The part closes the top of a small suction fan's housing. Zero is the fan's axis at the top of the housing wall; x is right, y is rearward, in mm.

- The wall follows arcs of radius 33 about (0, 0), 35.5 about (2.5, 0) and 38 about (2.5, 2.5), then runs to an outlet between x = -40.5 and 40.5 at y = 41.8. The first arc starts at a tongue, 115° round from +x, and a straight wall joins the tongue to the outlet's left corner.
- An exhaust grille stands behind the outlet. Its back is curved, with a radius of 124.9 about (0, -75), and the cover's rear edge must follow it closely without touching.
- Four posts, 5.4 across with 2.05 pilot holes, end at zero height: (-31.5, -24), (38.5, -23), (46.5, 25), (-33, 22).
- The impeller, 60 across, turns 1 below zero. It draws air through an eye 38 across, which needs a guard with at least 750 mm² open.
- An air duct stands on top: 54 x 62 outside, walls 1.4, centred at (0, -6). Its roof's underside is 8.4 up, with screw holes at (±33, -1).
- Duct and cover must find their places without a jig.
- Yearly need: 200,000.

Plate, guard and duct mount can be one moulding, because everything on them points straight up or down. I use ABS, 1.6 mm thick, with an outline 1 mm outside the middle of the housing wall. Across the outlet its edge is an arc of radius 124.6, which stays 0.3 mm clear of the grille.

The inlet is 38 mm across, like the impeller's eye. Seven curved ribs, 1.4 mm wide, run to an 8 mm disc in the middle. With the disc they cover about 244 of 1,134 mm², so some 890 mm² stays open.

Two opposite posts enter sockets 1.5 mm deep, with 0.3 mm of play and a flared mouth. Two are enough to place the plate, and the other two posts only take screws. On top, a low frame fits inside the duct's walls with 0.15 mm each side. It centres the duct and covers the joint against leaks. Two posts beside it rise to the duct's roof and take its screws, so the screws don't pull the roof down.

The model, in CadQuery:

```python
"""Scroll cover. The brief's zero, the fan's axis at the top of the housing wall, lies at (0, 75, 35) here."""

import math
import cadquery as cq

WALL, THIN, RIB = 1.6, 1.4, 1.2
DRAFT = 1
RIB_DRAFT = 0.6
SMALL_PILOT = 1.75
SMALL_BOSS = 4.5
LARGE_HOLE = 3
LARGE_BOSS = 5.4
LIP_R = 127.8
GRILLE_R = LIP_R - 2.9  # back of the exhaust grille, from x = y = 0 here
MOULDED_PLAY = 0.3
FAN_AT = (0, 75)
SCROLL_R, SCROLL_STEP, TONGUE_ANGLE, SCROLL_TOP = 33, 2.5, 115, 35
SCROLL_X = SCROLL_R + 3 * SCROLL_STEP
SCROLL_SCREWS = ((-31.5, 51), (38.5, 52), (46.5, 100), (-33, 97))
INLET_D = 38
GUARD_RIBS = 7
DUCT_W, DUCT_FRONT, DUCT_REAR, DUCT_CORNER, DUCT_TOP = 54, 38, 100, 6, 45
DUCT_Z, DUCT_SCREWS = SCROLL_TOP + WALL, ((-33, 74), (33, 74))


def lean(height, draft=DRAFT):
    return abs(height) * math.tan(math.radians(draft))


def polar(r, angle, about=(0, 0)):
    return about[0] + r * math.cos(math.radians(angle)), about[1] + r * math.sin(math.radians(angle))


def pins(points, d, root, tip, draft=DRAFT):
    """Round bosses or core pins from height root to height tip, d across at their tips."""
    way = cq.Vector(0, 0, 1 if tip > root else -1)
    cone = cq.Solid.makeCone(d / 2 + lean(tip - root, draft), d / 2, abs(tip - root), cq.Vector(0, 0, root), way)
    return cq.Workplane("XY").pushPoints(points).eachpoint(cone)


def pilots(points, d, mouth, bottom):
    """The drafted holes that tapping screws cut into, d across half way down."""
    return pins(points, d - lean(bottom - mouth, RIB_DRAFT), mouth, bottom, RIB_DRAFT)


def grown(size, more):
    """Width, length and corner radius of an outline that lies so much further out."""
    return size[0] + 2 * more, size[1] + 2 * more, size[2] + more


def duct_pad(w, length, r, root, tip, draft=0):
    """A block under the duct from height root to height tip, w by length at its root."""
    outline = cq.Sketch().rect(w, length).vertices().fillet(r)
    return (
        cq.Workplane("XY", origin=(0, (DUCT_FRONT + DUCT_REAR) / 2, root))
        .placeSketch(outline)
        .extrude(tip - root, taper=draft)
    )


def scroll_outline():
    """Outside of the scroll's wall: from the grille to the tongue, round the impeller in three growing arcs, and back to the grille."""
    x, y = FAN_AT
    mouth_y = math.sqrt((GRILLE_R - 1.3) ** 2 - SCROLL_X**2)
    tongue = polar(SCROLL_R, TONGUE_ANGLE, FAN_AT)
    r2, r3 = SCROLL_R + SCROLL_STEP, SCROLL_R + 2 * SCROLL_STEP
    line = (
        cq.Workplane("XY", origin=(0, 0, SCROLL_TOP))
        .moveTo(-SCROLL_X, mouth_y)
        .lineTo(*tongue)
        .threePointArc(polar(SCROLL_R, (TONGUE_ANGLE + 180) / 2, FAN_AT), (x - SCROLL_R, y))
        .threePointArc(polar(r2, 225, (x + SCROLL_STEP, y)), (x + SCROLL_STEP, y - r2))
        .threePointArc(polar(r3, 315, (x + SCROLL_STEP, y + SCROLL_STEP)), (SCROLL_X, y + SCROLL_STEP))
        .lineTo(SCROLL_X, mouth_y)
        .threePointArc((0, GRILLE_R - 1.3), (-SCROLL_X, mouth_y))
        .close()
    )
    tip = line.vertices(cq.selectors.NearestToPointSelector((*tongue, SCROLL_TOP))).vals()
    return line.val().fillet2D(2.5, tip).offset2D(1)[0]


def inlet_guard():
    """Hub and curved ribs across the inlet."""
    plane = cq.Workplane("XY", origin=(*FAN_AT, SCROLL_TOP))
    middle = [cq.Vector(*p) for p in ((3, 0), polar(12, 24), polar(INLET_D / 2 + 1, 62))]
    arc = cq.Edge.makeThreePointArc(*middle)
    centre, r = arc.arcCenter(), arc.radius()
    outer = [centre + (p - centre) * ((r + THIN / 2) / r) for p in middle]
    inner = [centre + (p - centre) * ((r - THIN / 2) / r) for p in middle]
    rib = (
        plane.moveTo(outer[0].x, outer[0].y)
        .threePointArc(outer[1], outer[2])
        .lineTo(inner[2].x, inner[2].y)
        .threePointArc(inner[1], inner[0])
        .close()
        .extrude(WALL)
    )
    guard = plane.circle(4).extrude(WALL)
    for i in range(GUARD_RIBS):
        guard = guard.union(rib.rotate((*FAN_AT, 0), (*FAN_AT, 1), i * 360 / GUARD_RIBS))
    return guard


duct = (DUCT_W, DUCT_REAR - DUCT_FRONT, DUCT_CORNER)
cover = (
    cq.Workplane("XY", origin=(0, 0, SCROLL_TOP))
    .add(scroll_outline())
    .toPending()
    .extrude(WALL)
    .union(duct_pad(DUCT_W + 4, DUCT_REAR - DUCT_FRONT + 2, DUCT_CORNER + 1, SCROLL_TOP, DUCT_Z))
    .pushPoints([(x - math.copysign(6, x), y) for x, y in SCROLL_SCREWS + DUCT_SCREWS])
    .slot2D(12 + 8, 8)
    .extrude(WALL)
    .pushPoints(SCROLL_SCREWS)
    .circle(LARGE_HOLE / 2)
    .cutThruAll()
    # inlet with its guard of curved ribs
    .pushPoints([FAN_AT])
    .circle(INLET_D / 2)
    .cutThruAll()
    .union(inlet_guard())
)

# sockets that set it on two of the four posts
sockets = (
    cq.Workplane("XY", origin=(0, 0, SCROLL_TOP - 1.5))
    .pushPoints(SCROLL_SCREWS[::2])
    .circle((LARGE_BOSS + 2.4) / 2)
    .extrude(1.5)
)
cover = cover.union(sockets).cut(
    pins(SCROLL_SCREWS[::2], LARGE_BOSS + MOULDED_PLAY, SCROLL_TOP - 1.5, SCROLL_TOP, 8)
)

# spigot that sets the duct and covers its joint
spigot = grown(duct, -THIN - MOULDED_PLAY / 2)
cover = cover.union(
    duct_pad(*spigot, DUCT_Z, DUCT_Z + 1.5, draft=8).cut(duct_pad(*grown(spigot, -RIB), DUCT_Z, DUCT_Z + 1.5))
)

cover = cover.union(pins(DUCT_SCREWS, SMALL_BOSS, DUCT_Z, DUCT_TOP - WALL))
cover = cover.cut(pilots(DUCT_SCREWS, SMALL_PILOT, DUCT_TOP - WALL, DUCT_Z))

result = cover
```
